Design the sliding half of an extending tripod leg, to match a rosewood upper half. Distances run down from the leg's hinge, with the leg shortened.

The upper half has a channel 14 mm wide and 9 mm deep, from 37.5 to 185 mm, with 3 mm corner radii at its top. A band closes it at the bottom. An M4 clamp screw comes through a slot in the channel's floor, at 51.5 mm, and travels down 97 mm with your part. Its nut has a 6.08 mm knurled body and a 9.8 mm flange, 1 mm thick; it is 8 mm long in all. Tightening must pull your part against the floor.

A 1 mm foot plate, 11.5 mm wide, covers your lower end at 214.5 mm and the outer face up to 194 mm. Its inner bend radius is 1 mm, and two 1.6 x 6 mm wood screws hold it at 198.5 and 206.5 mm. The foot takes 20 N vertically with the leg 18.5 degrees from upright. Rooms vary from dry to humid. Quantity: 3,600 a year.

Rosewood matches the upper half and grips well wood on wood. The strip is sawn and routed with the grain along its length, then varnished.

At 13.5 x 8.5 mm it has 0.5 mm of play in the channel both ways, so it still slides when humid air swells it. It starts at 41 mm, 3.5 mm below the channel's top, and so clears the 3 mm corners. Fully extended, 47 mm stays in the channel. The foot's sideways 6.3 N then acts about 135 mm below the channel's end: 850 N mm on 155 mm³ is 5.5 MPa, little for this wood.

The nut goes into a 6 mm hole from the inner face, with its flange in a 1 mm recess. It ends 0.5 mm short of the outer face, so the screw clamps wood to the floor and not the nut. The long edges have 1 mm bevels. The same bevel on the outer bottom edge clears the foot plate's bend. Two pilot holes, 5.3 mm deep, take its screws.

CAD program (FreeCAD, mm):

```python
"""Lower leg."""

import FreeCAD as App
import Part
from FreeCAD import Vector

LEG_BEVEL = 1
CHANNEL_FLOOR = 2
SLOT_TOP = 51.5
LOWER_W, LOWER_T, LOWER_TOP, LOWER_END = 13.5, 8.5, 41, 214.5
NUT_HOLE = 6
NUT_FLANGE_D = 10
NUT_FLANGE_L = 1
FOOT_SCREWS = (198.5, 206.5)
PILOT = 1.1
SHORT_PILOT = 5.3

X = Vector(1, 0, 0)
back = CHANNEL_FLOOR - LOWER_T

leg = Part.makeBox(
    LOWER_T, LOWER_W, LOWER_END - LOWER_TOP, Vector(back, -LOWER_W / 2, -LOWER_END)
)

# The four long edges and the bottom edge on the +X side
bevelled = []
for edge in leg.Edges:
    middle = edge.CenterOfMass
    upright = abs(edge.tangentAt(edge.FirstParameter).z) > 0.9
    toe = middle.x > CHANNEL_FLOOR - 0.01 and middle.z < -LOWER_END + 0.01
    if upright or toe:
        bevelled.append(edge)
leg = leg.makeChamfer(LEG_BEVEL, bevelled)

nut = Vector(back, 0, -SLOT_TOP)
holes = [
    Part.makeCylinder(NUT_HOLE / 2, LOWER_T + 1, nut, X),
    Part.makeCylinder(NUT_FLANGE_D / 2, NUT_FLANGE_L, nut, X),
]

# A drilled pilot for each wood screw
for s in FOOT_SCREWS:
    holes.append(
        Part.makeCylinder(PILOT / 2, SHORT_PILOT, Vector(CHANNEL_FLOOR, 0, -s), -X)
    )

for hole in holes:
    leg = leg.cut(hole)

result = leg
Part.show(result)
```
